This is the servo's frame: it carries motor, potentiometer and gears between two covers. Heights z are from the servo's underside; x is from its middle toward the output.

- Motor: 16 × 17 mm, glued in, axis x = -10.25, front face z = 20, front boss 5 mm. Its pinion ends at z = 24.5 and drives a 15.7 mm wheel (z = 22.75 to 23.75) at x = -1.25.
- Gear pins, 1.5 mm, tops at z = 36.3: one 16 mm long at x = -1.25, one 9 mm long above the motor. The latter's gear has a hollow, 8.3 mm wide at z = 24.3, with its ceiling at z = 30.
- Output gear: x = 9.75, underside z = 26.5, bore 5.08 mm, up to 55 N sideways.
- Potentiometer: 12 mm, 5 mm deep, below the output, face z = 20, 3 mm shaft, bush 4.4 mm and 1.5 mm high, key 7 mm wide toward +x. A 2 × 5 mm screw with a 6 mm head retains it.
- Control board: 17 × 17.2 × 1 mm, on the lower cover, middle x = 6.75, top z = 7.4.
- Covers meet it at z = 4.7 and 24.2. Gasket 0.5 × 0.96 mm. Four 2 mm screws on 35 × 14.4 mm.

It passes a 41 × 20.5 mm opening. Wet use; 200,000 a year.

Every shaft line starts in this part, so I mould it in one piece from glass-filled nylon, with the seats formed directly. The body is 40.5 × 20 mm.

A 1.2 mm deck separates motor and gears. Its top is at z = 22.4, sunk below the upper seam to give the gears height. The motor's boss centres in a 5.02 mm seat. Above it, a 7 mm tower roofs the pinion, opens toward the wheel and holds the short pin inside the gear's hollow. Both pin seats are 1.49 mm, a press fit.

The output gear runs on a 5 mm spigot, hollow for the potentiometer's shaft. With 55 N acting 5.75 mm above the deck, its 5.8 mm pedestal sees about 18 MPa at the foot.

Round the top, a lip locates the cover, and a 0.7 mm groove outside it takes the gasket. Corner pads stand 0.2 mm proud, so the screws clamp on solid plastic and the squeeze stays fixed.

The model, in build123d:

```python
"""Middle case."""

from math import cos, radians, sin, tan
from build123d import *

LENGTH, WIDTH, CORNER_R = 40.5, 20, 1
DRAFT = 0.6
WALL, INSIDE_R, CHAMFER = 1.1, 0.4, 0.3
LOWER_SEAM_Z = 4.5
UPPER_SEAM_Z = 24
DECK_Z, DECK_T = 22.4, 1.2  # the gear deck lies sunk under the upper seam
UNDER_DECK_Z = DECK_Z - DECK_T
ROOM_L, ROOM_W, ROOM_R = 38.2, 17.7, 0.65
LIP_PLAY = 0.1
LIP_T = 1
LIP_H = 1.3
COVER_LIP_H = 1.9
LEAD_IN = 0.2
GROOVE_W, GROOVE_H, SEAM_GAP = 0.7, 0.75, 0.2
SCREW_PITCH_X, SCREW_PITCH_Y, POST_R, TOP_POST_R, POST_PLAY = 35, 14.4, 2, 1.75, 0.3
SCREW_D = 2
SCREW_CLEAR_D = 2.3
SCREW_WAIST_Z = 23
OUTPUT_X, OUTPUT_CENTRES, PIN_CENTRES = 9.75, 11, 9
CENTRE_X = OUTPUT_X - OUTPUT_CENTRES
MOTOR_X = CENTRE_X - PIN_CENTRES
END_PLAY, THRUST_PLAY = 0.1, 0.15  # at each face of the two gears on the centre pin, and of the other two
CRUSH, CRUSH_RIB_R = 0.09, 0.12  # the potentiometer's key sits between ribs, this much tight across
PIN_SEAT_D = 1.49
CENTRE_PIN_L = 16
TOWER_PIN_L = 9
PIN_BOSS_D = 3.6
PIN_TOP_Z = 36.3
GEAR_1_Z = 22.75
GEAR_1_ROOM_D = 16.2
LIP_GAP = 5
GEAR_2_Z = 24.3
GEAR_2_ROOM_D = 15.7
BELL_DEPTH = 5.7
OUTPUT_Z = 26.5
PEDESTAL_D = 5.8
SPIGOT_D = 5
SPIGOT_Z = 29.8
DECK_RIB_W, DECK_RIB_H = 0.9, 1.8
TOWER_D, TOWER_ROOF_Z, TOWER_WINDOW_X, TOWER_POST_D, SHUT_OFF = 7, 26.5, 0.85, 4.2, 3
MOTOR_D = 16
MOTOR_L = 17
MOTOR_EDGE_R = 0.8
MOTOR_Z = 20
MOTOR_SEAT_D = 5.02
MOTOR_POCKET_D = 16.4
BAY_X = -4.2
POT_D, POT_H, POT_BUSH_D, POT_BUSH_H, POT_Z, POT_FLOAT = 12, 5, 4.4, 1.5, 20, 0.15
POT_SHAFT_D = 3
POT_KEY_W = 7
POT_RIB_X = 5.6
POT_POCKET_H = 2.4
POT_SCREW_R = 8.2
POT_SCREW_L = 5
POT_SCREW_ANGLE, POT_SCREW_PILOT_D, POT_PILOT_RUN_OUT = 145, 1.65, 0.5
POT_SCREW_AT = OUTPUT_X + POT_SCREW_R * cos(radians(POT_SCREW_ANGLE)), POT_SCREW_R * sin(radians(POT_SCREW_ANGLE))
POT_SCREW_Z = POT_Z - POT_H - END_PLAY  # its head seats on the boss and only retains the potentiometer
SLIP = 0.1
BOARD_T = 1
BOARD_Z = LOWER_SEAM_Z + COVER_LIP_H
LEDGE_X, LEDGE_W, LEDGE_REACH, BOARD_PLAY = 11, 1.2, 0.85, 0.2
UP = Align.CENTER, Align.CENTER, Align.MIN
DOWN = Align.CENTER, Align.CENTER, Align.MAX


def level(z, x=0):
    """A sketch plane at height z, centred on the shaft at x."""
    return Plane(origin=(x, 0, z))


def screw_places():
    return GridLocations(SCREW_PITCH_X, SCREW_PITCH_Y, 2, 2)


def room_outline(grow=0.0, posts=0.0):
    """The inside of the case walls, grown all round, less four screw posts of that radius."""
    with BuildSketch() as outline:
        RectangleRounded(ROOM_L + 2 * grow, ROOM_W + 2 * grow, max(ROOM_R + grow, 0.2))
        if posts:
            with GridLocations(SCREW_PITCH_X + 4 * posts, SCREW_PITCH_Y + 4 * posts, 2, 2):
                RectangleRounded(6 * posts, 6 * posts, posts, mode=Mode.SUBTRACT)
    return outline.sketch


def seam_lip(z, height, posts):
    """The locating lip on a seam's lower part, before it is hollowed; at the corners it leaves pads for the upper part's screw posts."""
    with BuildPart() as lip:
        extrude(level(z) * room_outline(-LIP_PLAY, posts=posts + POST_PLAY), height)
        chamfer(lip.edges().group_by(Axis.Z)[-1], LEAD_IN)
        extrude(level(z) * room_outline(-LIP_PLAY), SEAM_GAP)
    return lip.part


def seam_groove(z):
    """The gasket's groove round the foot of the lip, up to the upper part's face."""
    with BuildPart() as groove:
        with BuildSketch(level(z + SEAM_GAP)):
            add(room_outline(GROOVE_W - LIP_PLAY))
            add(room_outline(-LIP_PLAY), mode=Mode.SUBTRACT)
        extrude(amount=-GROOVE_H)
    return groove.part


def pin_lead_in(diameter, align):
    """The countersink at the mouth of a gear pin's hole, which runs up or down from there."""
    radii = diameter / 2 + LEAD_IN, diameter / 2
    Cone(*(radii if align == UP else radii[::-1]), LEAD_IN, align=align, mode=Mode.SUBTRACT)


def tower_room():
    """The seat of the motor's boss, and the room for its pinion above."""
    seat_r, height = MOTOR_SEAT_D / 2, TOWER_ROOF_Z - UNDER_DECK_Z
    with BuildPart() as room:
        with Locations((MOTOR_X, 0, MOTOR_Z)):
            Cone(seat_r + CHAMFER, seat_r, CHAMFER, align=UP)
            Cylinder(seat_r, UNDER_DECK_Z - MOTOR_Z, align=UP)
        with Locations((MOTOR_X, 0, UNDER_DECK_Z)):
            Cone(seat_r, seat_r - height * tan(radians(SHUT_OFF)), height, align=UP)
    return room.part


ledge_z = BOARD_Z + BOARD_T + BOARD_PLAY
foot_z, lip_z = LOWER_SEAM_Z + SEAM_GAP, UPPER_SEAM_Z + LIP_H
with BuildPart() as case:
    with BuildSketch(level(foot_z)):
        RectangleRounded(LENGTH, WIDTH, CORNER_R)
    extrude(amount=UPPER_SEAM_Z - foot_z, taper=DRAFT)

    # Lip, gasket groove and the sunk gear deck; the lip is relieved for gears 1 and 2, and left out where that makes it thin
    add(seam_lip(UPPER_SEAM_Z, LIP_H, TOP_POST_R))
    add(seam_groove(UPPER_SEAM_Z), mode=Mode.SUBTRACT)
    with BuildSketch(level(DECK_Z)):
        add(room_outline(-LIP_PLAY - LIP_T, posts=POST_R))
        for x, diameter in ((CENTRE_X, GEAR_1_ROOM_D), (MOTOR_X, GEAR_2_ROOM_D)):
            with Locations((x, 0)):
                Circle(diameter / 2)
    extrude(amount=lip_z - DECK_Z, mode=Mode.SUBTRACT)
    with Locations((CENTRE_X, 0, UPPER_SEAM_Z + SEAM_GAP)):
        Box(LIP_GAP, WIDTH, LIP_H, align=UP, mode=Mode.SUBTRACT)

    # Motor pocket and electronics bay, with ledges over the board
    extrude(level(foot_z) * room_outline(posts=POST_R), ledge_z - foot_z, taper=DRAFT, mode=Mode.SUBTRACT)
    with BuildPart(mode=Mode.SUBTRACT) as bay:
        with BuildSketch(level(foot_z)):
            add(room_outline(posts=POST_R))
            split(bisect_by=Plane.YZ.offset(BAY_X))
            with Locations((MOTOR_X, 0)):
                Circle(MOTOR_POCKET_D / 2 + WALL - END_PLAY, mode=Mode.SUBTRACT)
        extrude(amount=UNDER_DECK_Z - foot_z, taper=DRAFT)
        upright_edges = bay.edges().filter_by(lambda edge: ledge_z + 1 < edge.center().Z < UNDER_DECK_Z - 1)
        corners = [edge for edge in upright_edges
                   if not (BAY_X + INSIDE_R < edge.center().X < ROOM_L / 2 - INSIDE_R and abs(edge.center().Y) < ROOM_W / 2 - INSIDE_R)]
        fillet(bay.edges().group_by(Axis.Z)[-1] + corners, INSIDE_R)
    with BuildPart(mode=Mode.SUBTRACT) as pocket:
        with BuildSketch(level(BOARD_Z, MOTOR_X)):
            Circle(MOTOR_POCKET_D / 2)
        extrude(amount=UNDER_DECK_Z - BOARD_Z, taper=DRAFT)
        fillet(pocket.edges().sort_by(Axis.Z)[-1], INSIDE_R)
    with BuildSketch(level(UNDER_DECK_Z)):
        with Locations((LEDGE_X, 0)), GridLocations(0, ROOM_W, 1, 2):
            Rectangle(LEDGE_W, 2 * LEDGE_REACH)
    extrude(amount=ledge_z - UNDER_DECK_Z, taper=DRAFT)
    for x, z in ((MOTOR_X, MOTOR_Z), (OUTPUT_X, POT_Z)):
        with Locations((x, 0, z)):
            Cylinder(TOWER_D / 2, UNDER_DECK_Z - z, align=UP)

    # Tower: it roofs the motor pinion, opens toward gear 1 and carries the pin of gear 2
    tower_z = GEAR_2_Z + BELL_DEPTH - THRUST_PLAY
    with BuildPart():
        with BuildSketch(level(DECK_Z, MOTOR_X)):
            Circle(TOWER_D / 2)
            split(bisect_by=Plane.YZ.offset(TOWER_WINDOW_X), keep=Keep.BOTTOM)
        extrude(amount=TOWER_ROOF_Z + WALL - DECK_Z, taper=DRAFT)
        with BuildSketch(level(TOWER_ROOF_Z, MOTOR_X)):
            Circle(TOWER_POST_D / 2)
        extrude(amount=tower_z - TOWER_ROOF_Z, taper=DRAFT)
    add(tower_room(), mode=Mode.SUBTRACT)

    # Pin seats; the centre pin's boss is relieved for the motor's edge
    with BuildPart():
        boss_z = PIN_TOP_Z - CENTRE_PIN_L - WALL
        with Locations((CENTRE_X, 0, boss_z)):
            Cylinder(PIN_BOSS_D / 2, GEAR_1_Z - END_PLAY - boss_z, align=UP)
        with BuildPart(mode=Mode.SUBTRACT) as relief:
            with Locations((MOTOR_X, 0, MOTOR_Z + THRUST_PLAY)):
                Cylinder(MOTOR_D / 2 + THRUST_PLAY, MOTOR_L, align=DOWN)
            chamfer(relief.edges().sort_by(Axis.Z)[-1], MOTOR_EDGE_R * 0.7)
    for x, length, mouth_z in ((CENTRE_X, CENTRE_PIN_L, GEAR_1_Z - END_PLAY), (MOTOR_X, TOWER_PIN_L, tower_z)):
        with Locations((x, 0, mouth_z)):
            Cylinder(PIN_SEAT_D / 2, mouth_z - PIN_TOP_Z + length, align=DOWN, mode=Mode.SUBTRACT)
            pin_lead_in(PIN_SEAT_D, DOWN)

    # Ribbed pedestal and spigot for the output gear
    with BuildSketch(level(DECK_Z, OUTPUT_X)):
        Circle(PEDESTAL_D / 2)
    extrude(amount=OUTPUT_Z - THRUST_PLAY - DECK_Z, taper=DRAFT)
    with Locations((OUTPUT_X, 0, DECK_Z)):
        Box(DECK_RIB_W, ROOM_W - LIP_T, DECK_RIB_H, align=UP)
    with BuildPart() as spigot:
        with Locations((OUTPUT_X, 0, DECK_Z)):
            Cylinder(SPIGOT_D / 2, SPIGOT_Z - DECK_Z, align=UP)
        chamfer(spigot.edges().sort_by(Axis.Z)[-1], CHAMFER)

    # Potentiometer pocket, with its ribbed keyway and screw boss
    with BuildPart():
        with BuildSketch(level(UNDER_DECK_Z, OUTPUT_X)):
            Circle(POT_D / 2 + WALL)
            Rectangle(POT_D, POT_KEY_W + SLIP, align=(Align.MIN, Align.CENTER), mode=Mode.SUBTRACT)
            with Locations((POT_RIB_X, 0)), GridLocations(0, POT_KEY_W - CRUSH + 2 * CRUSH_RIB_R, 1, 2):
                Circle(CRUSH_RIB_R)
        extrude(amount=POT_Z - POT_POCKET_H - UNDER_DECK_Z)
        with BuildSketch(level(UNDER_DECK_Z)), Locations(POT_SCREW_AT):
            Circle(SCREW_D + SLIP)
        extrude(amount=POT_SCREW_Z - UNDER_DECK_Z, taper=DRAFT)
        with BuildSketch(level(POT_SCREW_Z, OUTPUT_X)):
            Circle(POT_D / 2 + POT_FLOAT + SLIP / 2)
        extrude(amount=UNDER_DECK_Z - POT_SCREW_Z, taper=DRAFT, mode=Mode.SUBTRACT)
    with Locations((*POT_SCREW_AT, POT_SCREW_Z)):
        Cylinder(POT_SCREW_PILOT_D / 2, POT_SCREW_L + POT_PILOT_RUN_OUT, align=UP, mode=Mode.SUBTRACT)
    with Locations((OUTPUT_X, 0, POT_Z)):
        Cylinder(POT_BUSH_D / 2 + POT_FLOAT, POT_BUSH_H + END_PLAY, align=UP, mode=Mode.SUBTRACT)
        Cylinder(POT_SHAFT_D / 2 + POT_FLOAT, SPIGOT_Z - POT_Z, align=UP, mode=Mode.SUBTRACT)

    # Screw holes: their draft opens downward from the clearance size
    reach = SCREW_WAIST_Z - foot_z
    with Locations((0, 0, SCREW_WAIST_Z)), screw_places():
        Cone(SCREW_CLEAR_D / 2 + reach * tan(radians(DRAFT)), SCREW_CLEAR_D / 2, reach, align=DOWN, mode=Mode.SUBTRACT)
        Cylinder(SCREW_CLEAR_D / 2, lip_z - SCREW_WAIST_Z, align=UP, mode=Mode.SUBTRACT)

result = case.part
```
